The bonnet is the housing half that an open DN 160 vacuum gate slides into. It comes off with the gate while the valve body stays in the line. Measure along the stroke from the line's axis, and sideways from the stroke's centre line.

- Body: rim of 117.5 mm radius. O-ring groove ±93.5 mm across, ±22 mm in height; two 4 mm dowels stand out 5 mm at ±25.5 mm in height.
- Two M8 swing screws, ±106.5 mm across, heads at 94 mm. They pull 8.7 kN each and swing outward.
- Gate pack: 166 mm disc, 24.4 mm thick, parked at 166 mm. It is two plates 10.4 mm apart, and needs 4 mm rails midway between them, tips at ±78.5 mm.
- Shaft: 14 mm, sealed by two 14 x 2.5 mm O-rings with a 5 mm spacer ring between them.
- Actuator at 281 mm: 70 mm square, 26 x 3 mm spigot with an 18.2 x 1.5 mm nose that holds the O-rings in, four M6 on 55 mm.

Air outside, 10⁻⁷ mbar inside, 120 °C. 1,500 a year.

The bonnet is a deep, flat pocket with rails inside, so it is gravity die cast in A356 round a sand core. At 1,500 a year the mould pays, and only the joint, neck, holes, screw seats and screw slots are machined.

- **Pocket:** 170 mm wide and 28 mm high, which leaves 1.8 mm above and below the pack. It ends at 252 mm; the parked disc reaches 249 mm.
- **Walls:** the flat walls are 6 mm thick. Air pressure gives pb²/2t² = 0.1 x 170² / (2 x 6²) = 40 MPa.
- **Rim:** 58 mm high, to cover the O-ring and the dowels. Four hollows take it down to the 6 mm wall over the pocket, which avoids a thick lump there. About 30 mm of solid metal stays beside each screw, and between the pocket's end and the neck's face. The mould must feed these three places, or shrinkage pores may leak at the shaft seals and, beside the screws, at the body's O-ring.
- **Screw slots:** 8.4 mm wide and open outward, so slackened screws swing clear.
- **Shaft seals:** an 18.3 mm bore leaves 2.15 mm for the 2.5 mm cord, a 14% squeeze. Its mouth opens to 20 mm, so the 19 mm rings enter uncut.

The part in build123d (millimetres):

```python
"""Bonnet."""

from functools import cache
from math import hypot, radians, tan
from build123d import *

BODY_R = 117.5
BODY_T = 70
ROOM_Z = 14
ROOM_R = 85
ROOM_FILLET = 3
RAIL_Y, RAIL_T, RAIL_ROUND = 78.5, 4, 1.5  # rails along the pocket's sides
DOWEL_Z = 25.5
DOWEL_HOLE = 4.1
DOWEL_DEEP = 9
STOCK, DRAFT = 1.5, 2  # machining stock and draft of the castings
SWING_Y = 106.5
SWING_SEAT_X = 94
SWING_SEAT_D = 14
SWING_SLOT = 8.4
RIM_R, RIM_Z, RIM_X, RIM_Y = 147.5, 29, 70, 116
ARROW_R, ARROW_H = 3, 0.6  # raised triangle that tells the seat side
HOLLOW_R, HOLLOW_X, HOLLOW_Y = (123.5, 140.5), 75, (7, 109.5)
SHELL_X, SHELL_R, SHELL_Z, SHELL_ROUND = 167, 95, 20, 9
NECK_X, NECK_T, SQUARE, SQUARE_ROUND = 281, 13.5, 70, 6
BOSS_X, BOSS_D, RAMP_X = 247, 14, 258
CAP_SCREW_D = 6
CAP_SCREW_PITCH = 55
CAP_SCREW_DEEP = 15
SHAFT_HOLE = 14.5
SEAL_BORE = 18.3
SEAL_ROOM = 3.4
SEAL_LEAD = 1.5
SPACER_L = 5
BUSH_FLANGE = 26
BUSH_FLANGE_T = 3
SEAL_DEEP = BUSH_FLANGE_T + SEAL_LEAD + 2 * SEAL_ROOM + SPACER_L
CORNERS = [(p.position.X, p.position.Y) for p in GridLocations(CAP_SCREW_PITCH, CAP_SCREW_PITCH, 2, 2)]
DOWN = (Align.CENTER, Align.CENTER, Align.MAX)


@cache
def rails():
    """A rib along each side of the pocket, through body and bonnet. It stands between the plates and keeps the pack square."""
    w, foot, back = RAIL_T / 2, RAIL_T / 2 + 2 * RAIL_ROUND, ROOM_R + 5
    half = [(RAIL_Y, w), (ROOM_R, w), (ROOM_R, foot), (back, foot)]
    with BuildPart() as rail:
        with BuildSketch(Plane.YZ.offset(-BODY_R)) as section:
            Polygon(*[(y, -z) for y, z in half], *reversed(half), align=None)
            fillet(section.vertices().filter_by(lambda v: abs(v.Y) < foot - 1), RAIL_ROUND)
        extrude(amount=BODY_R + NECK_X)
        mirror(about=Plane.XZ)
    return rail.part


@cache
def bonnet_room():
    with BuildPart() as room:
        with BuildSketch():
            with Locations((SHELL_X, 0)):
                Circle(ROOM_R)
                Rectangle(SHELL_X - 40, 2 * ROOM_R, align=(Align.MAX, Align.CENTER))
        extrude(amount=ROOM_Z, both=True)
        fillet(room.edges().filter_by(lambda e: abs(e.center().Z) > 1 and e.center().X > RIM_X), ROOM_FILLET)
        add(rails(), mode=Mode.SUBTRACT)
    return room.part


@cache
def bonnet_blank():
    """The outside of the bonnet as cast, with stock on the joint and on the neck."""
    with BuildPart() as rim:
        with BuildSketch() as plan:
            Circle(RIM_R)
            Rectangle(2 * RIM_R, 2 * RIM_Y, mode=Mode.INTERSECT)
            split(bisect_by=Plane.YZ.offset(RIM_X))
            Circle(BODY_R - STOCK - 1, mode=Mode.SUBTRACT)
            fillet(plan.vertices().filter_by(lambda v: abs(v.Y) > SWING_Y), 4)
        extrude(amount=RIM_Z, taper=DRAFT)
        fillet(rim.edges().group_by(Axis.Z)[-1].sort_by_distance((0, 0, 0))[1:], 2)
    with BuildPart() as shell:
        with BuildSketch():
            with Locations((SHELL_X, 0)):
                Circle(SHELL_R)
                Rectangle(SHELL_X - RIM_X, 2 * SHELL_R, align=(Align.MAX, Align.CENTER))
        extrude(amount=SHELL_Z, taper=DRAFT)
        fillet(shell.edges().group_by(Axis.Z)[-1].sort_by(Axis.X)[1:], SHELL_ROUND)
        Cylinder(HOLLOW_R[0], 2 * RIM_Z, mode=Mode.SUBTRACT)
    with BuildPart() as neck:
        with BuildSketch():
            with Locations((NECK_X - NECK_T - 1, 0)):
                Rectangle(NECK_T + STOCK + 2, SQUARE + 1, align=(Align.MIN, Align.CENTER))
        extrude(amount=SQUARE / 2, taper=1.5)
        fillet(neck.edges().filter_by(Axis.X).group_by(Axis.Z)[-1], SQUARE_ROUND)
        with BuildSketch(Plane.XZ):
            Polygon((BOSS_X, 0), (NECK_X - NECK_T + 2, 0), (NECK_X - NECK_T + 2, SHELL_Z + 9), (RAMP_X, SHELL_Z - 1), (BOSS_X, SHELL_Z - 1), align=None)
        extrude(amount=CAP_SCREW_PITCH / 2, both=True)
    with BuildPart() as boss:
        with BuildSketch():
            SlotCenterToCenter(NECK_X - BOSS_X - BOSS_D, BOSS_D)
        extrude(amount=SQUARE / 2 - 2, taper=DRAFT)
        fillet(boss.edges().group_by(Axis.Z)[-1], 5.5)
    with BuildPart() as hollow:
        with BuildSketch(Plane.XY.offset(RIM_Z)) as mouth:
            Circle(HOLLOW_R[1])
            Circle(HOLLOW_R[0], mode=Mode.SUBTRACT)
            with Locations((HOLLOW_X, HOLLOW_Y[0])):
                Rectangle(RIM_R, HOLLOW_Y[1] - HOLLOW_Y[0], align=Align.MIN, mode=Mode.INTERSECT)
            fillet(mouth.vertices(), 5)
        extrude(amount=SHELL_Z - RIM_Z, taper=12)
        fillet(hollow.edges().group_by(Axis.Z)[0], 3)
        mirror(about=Plane.XZ)
    with BuildPart() as blank:
        add([rim.part, shell.part])
        fillet(blank.edges().filter_by(lambda e: e.center().Z > 1 and abs(e.center().Y) < SHELL_R and e.center().Z < SHELL_Z + 0.1
                                       and all(abs(hypot(v.X, v.Y) - RIM_R) < 1.5 for v in e.vertices())), 4)
        add(hollow.part, mode=Mode.SUBTRACT)
        fillet([edge for wire in blank.faces().sort_by(Axis.Z)[-1].inner_wires() for edge in wire.edges()], 1.5)
        with Locations(*[((NECK_X + BOSS_X) / 2, side * CAP_SCREW_PITCH / 2) for side in (1, -1)]):
            add(boss.part)
        fillet(blank.edges(Select.NEW).filter_by(lambda e: e.center().Z > 1), 3)
        add(neck.part)
        mirror(about=Plane.XY)
        with BuildSketch(Plane((sum(HOLLOW_R) / 2, 0, -RIM_Z), x_dir=(-1, 0, 0), z_dir=(0, 0, -1))):
            RegularPolygon(ARROW_R, 3)
        extrude(amount=ARROW_H, taper=20)
    return blank.part


neck = Plane.YZ.offset(NECK_X)
with BuildPart() as bonnet:
    add(bonnet_blank())
    add(bonnet_room(), mode=Mode.SUBTRACT)
    Cylinder(BODY_R, BODY_T, mode=Mode.SUBTRACT)
    split(bisect_by=neck, keep=Keep.BOTTOM)
    with Locations(neck):
        CounterBoreHole(SEAL_BORE / 2, BUSH_FLANGE / 2, BUSH_FLANGE_T, SEAL_DEEP)
        Hole(SHAFT_HOLE / 2, NECK_X - SHELL_X)
        with Locations((0, 0, -BUSH_FLANGE_T)):
            Cone(SEAL_BORE / 2, SEAL_BORE / 2 + SEAL_LEAD * tan(radians(30)), SEAL_LEAD, align=DOWN, mode=Mode.SUBTRACT)
        with Locations(*CORNERS):
            Hole(CAP_SCREW_D / 2, CAP_SCREW_DEEP)
    with BuildSketch(Plane.YZ.offset(SWING_SEAT_X)):
        with GridLocations(2 * SWING_Y, 0, 2, 1):
            Circle(SWING_SEAT_D / 2)
    extrude(amount=30, mode=Mode.SUBTRACT)
    with BuildSketch(Plane.YZ.offset(SWING_SEAT_X)):
        with GridLocations(2 * SWING_Y + 20, 0, 2, 1):
            SlotCenterToCenter(20, SWING_SLOT)
    extrude(amount=40, both=True, mode=Mode.SUBTRACT)
    with BuildSketch(Plane.YZ.offset(BODY_R - 1)):
        with GridLocations(0, 2 * DOWEL_Z, 1, 2):
            Circle(DOWEL_HOLE / 2)
    extrude(amount=DOWEL_DEEP + 1, mode=Mode.SUBTRACT)

result = bonnet.part
```
